Crews haul a stuck underwater crawler out by its tether. This part takes that pull from the lifting eye to the two side walls. Datum: x from the centreline, y aft from mid-length, z from the part's underside.

- Eye bolt, M10, upright at (0, 330). It pulls 1,000 N straight up or straight astern.
- Side walls: HDPE, 15 thick, inner faces at x ±185. Each has two openings, 22.3 wide and 12.3 high, centred at z 6, y 155 and 213, and an M6 clearance hole at y 184 between them.
- A plastic deck above ends at y 235; its underside is rebated 12 deep from y 143 aft.
- Two motor housings lie crosswise at the same height, y 249 to 311, with their ends 48 apart about the centreline.
- Fresh and salt water. 40 a year.

The pull lands 95 mm behind the deck, so the part bends and twists at once. It is cut by laser from 12 mm 6061-T6, which fills the walls' openings and the rebate.

A tongue passes between the motor housings. It tapers from 40 wide at the root to 31 at the eye, as the moment falls. At the root, 1,000 × 95 / (40 × 12² / 6) = 99 MPa.

Across the vehicle the bar is 40 wide in the middle and 28 near the walls. In the middle, bending gives 1,000 × 370 / 4 / 960 = 96 MPa; with the twist it comes to about 115, against a yield near 276.

The ends widen to 91 mm and carry two tenons each, 58 apart. The pair takes the twist as a couple, which a single screw could not. An M6 thread between them, 14 deep, draws the wall home. The tenons have 1 mm lead-in chamfers.

The part in CadQuery (millimetres):

```python
"""Crossbar. As wide as bending and twist ask; it is drawn as it lies in the robot."""

import cadquery as cq

SIDES = {"left": 1, "right": -1}  # the robot's front is toward -y, so its left is +x
PITCH = {2: 0.4, 3: 0.5, 4: 0.7, 5: 0.8, 6: 1, 8: 1.25, 10: 1.5, 12: 1.5, 16: 1.5}
LEAD_IN = 0.5
HALF_LENGTH = 235
FRAME_X = 185
DECK_CORNER = 6
LOWER_Z = 126
EYE_Y, BAR_T, TONGUE_ROOT, TONGUE_TIP = 330, 12, 40, 30
BAR_MIDDLE, BAR_NECK, BAR_END_W = 40, (150, 28), 20  # neck: x, width
TENON_Y = (155, 213)
TENON_W = 22
TENON_L = 14
BAR_THREAD = 14


def holes(body, places, diameter, depth):
    for place in places:
        body = body.cut(cq.Workplane(place).circle(diameter / 2).extrude(-depth))
    return body


def drilled_depth(size, depth):
    return depth + 2 * PITCH[size]


def tapped(body, places, size, depth):
    """Blind tapped holes."""
    body = holes(body, places, size, depth)
    return holes(body, places, round(size - PITCH[size], 1), drilled_depth(size, depth))


BAR_SCREWS = [(sum(TENON_Y) / 2, LOWER_Z + BAR_T / 2)]
BAR_FRONT_Y = TENON_Y[0] - TENON_W / 2
BAR_SEATS = [cq.Plane((side * FRAME_X, y, BAR_T / 2), (0, 1, 0), (side, 0, 0)) for side in SIDES.values() for y, _ in BAR_SCREWS]

neck_x, neck_w = BAR_NECK
tenons = (
    cq.Workplane("XY")
    .pushPoints([(side * (FRAME_X + TENON_L / 2), y) for side in SIDES.values() for y in TENON_Y])
    .rect(TENON_L, TENON_W)
    .extrude(BAR_T)
)
bar = (
    cq.Workplane("XY")
    .polyline([
        (0, HALF_LENGTH - BAR_MIDDLE), (neck_x, HALF_LENGTH - neck_w), (FRAME_X - BAR_END_W, BAR_FRONT_Y), (FRAME_X, BAR_FRONT_Y), (FRAME_X, HALF_LENGTH),
        (TONGUE_ROOT / 2, HALF_LENGTH), (TONGUE_TIP / 2, EYE_Y + TONGUE_TIP / 2), (0, EYE_Y + TONGUE_TIP / 2),
    ])
    .close()
    .extrude(BAR_T)
    .mirror("YZ", union=True)
    .edges("|Z and >Y")
    .fillet(TONGUE_TIP / 2 - 1)
    .edges("|Z")
    .filter(lambda e: abs(e.Center().x) < FRAME_X - 1 and e.Center().y < HALF_LENGTH + 1)
    .fillet(DECK_CORNER)
    .union(tenons)
    .edges("|Z")
    .filter(lambda e: abs(e.Center().x) > FRAME_X + 1)
    .chamfer(2 * LEAD_IN)
)
bar = holes(bar, [cq.Plane((0, EYE_Y, BAR_T), (1, 0, 0), (0, 0, 1))], 10, BAR_T)
bar = tapped(bar, BAR_SEATS, 6, BAR_THREAD)

result = bar
```
